- Closes the outer end and the underside of a small arched cover, under which moving cables hang.
- Origin: the tilt axis, at the upright's outer face.
- The cover's curved sheet, welded to this piece, has a 136 inside radius and straight sides. It starts 2 out from the upright and ends at 80.
- A connector box, open at the top, begins 106 below the axis and is as deep as the cover. The cables hang down into it.
- Three cables, 15, 11 and 9 thick, twist and swing with every tilt. They reach up to 55 to each side and 72 out from the upright, and may not rub on a cut edge.
- Spatter must be kept off them.
- 200 a year.

The cables come through the floor, so the floor needs an opening, and its edges are the danger. I fold end wall and floor from one laser-cut blank of 2 mm DC01, with the opening running right through the fold.

The notch is 160 wide, 25 mm more on each side than the cables swing. Across it the end wall simply hangs on, flat, to 105 below the axis. The cables therefore face a smooth sheet 6 mm away, with no floor edge in front of them, and the wall ends 1 mm above the box. What is left of the floor is a folded wing on each side, about 56 wide. Gaps of 3 mm beside the hanging tongue let the wings fold without tearing it.

The outline follows the curved sheet at 135.8 radius. That 0.2 mm lets the piece slip in for welding and still gives a tight seam.

The part in build123d (millimetres):

```python
"""Idler cover end."""

from build123d import *

EDGE_BREAK = 0.3  # on the cut edges that a hand meets
SEAM = 0.2
SHEET_T, BEND_R = 2, 2
ARCH_R = 138
IDLER_COVER_L, IDLER_COVER_DROP = 80, 105
NOTCH_W, NOTCH_H, NOTCH_RELIEF = 160, 5, 3


def arch(radius, drop):
    """A half circle about the origin on straight sides."""
    with BuildSketch() as shape:
        with BuildLine():
            Polyline((-radius, 0), (-radius, -drop), (radius, -drop), (radius, 0))
            ThreePointArc((radius, 0), (0, radius), (-radius, 0))
        make_face()
    return shape.sketch


def break_rims(sheet):
    """Breaks both edges of each cut face of a folded or rolled sheet."""
    def across(edge):
        return edge.geom_type == GeomType.LINE and abs(edge.length - SHEET_T) < 0.001

    rims = [face.edges() for face in sheet.faces() if any(map(across, face.edges()))]
    chamfer([edge for rim in rims for edge in rim if not across(edge)], EDGE_BREAK)


length = IDLER_COVER_L
drop = IDLER_COVER_DROP
notch = True

half = ARCH_R - SHEET_T - SEAM
with BuildPart() as end:
    with BuildSketch(Plane.YZ) as fold:
        Polygon((-drop, SHEET_T), (SHEET_T - drop, SHEET_T), (SHEET_T - drop, length - SHEET_T), (half, length - SHEET_T), (half, length), (-drop, length), align=None)
        fillet(fold.vertices().sort_by_distance((SHEET_T - drop, length - SHEET_T))[0], BEND_R)
        fillet(fold.vertices().sort_by_distance((-drop, length))[0], BEND_R + SHEET_T)
    extrude(amount=half, both=True)
    extrude(arch(half, drop), length, dir=(0, 0, 1), mode=Mode.INTERSECT)
    if notch:
        with Locations((0, -drop, 0)):
            Box(NOTCH_W, NOTCH_H, length, align=(Align.CENTER, Align.MIN, Align.MIN), mode=Mode.SUBTRACT)
        with Locations((0, -drop, length)):
            Box(NOTCH_W - 2 * NOTCH_RELIEF, NOTCH_H, SHEET_T, align=(Align.CENTER, Align.MIN, Align.MAX))
    break_rims(end)

result = end.part
```
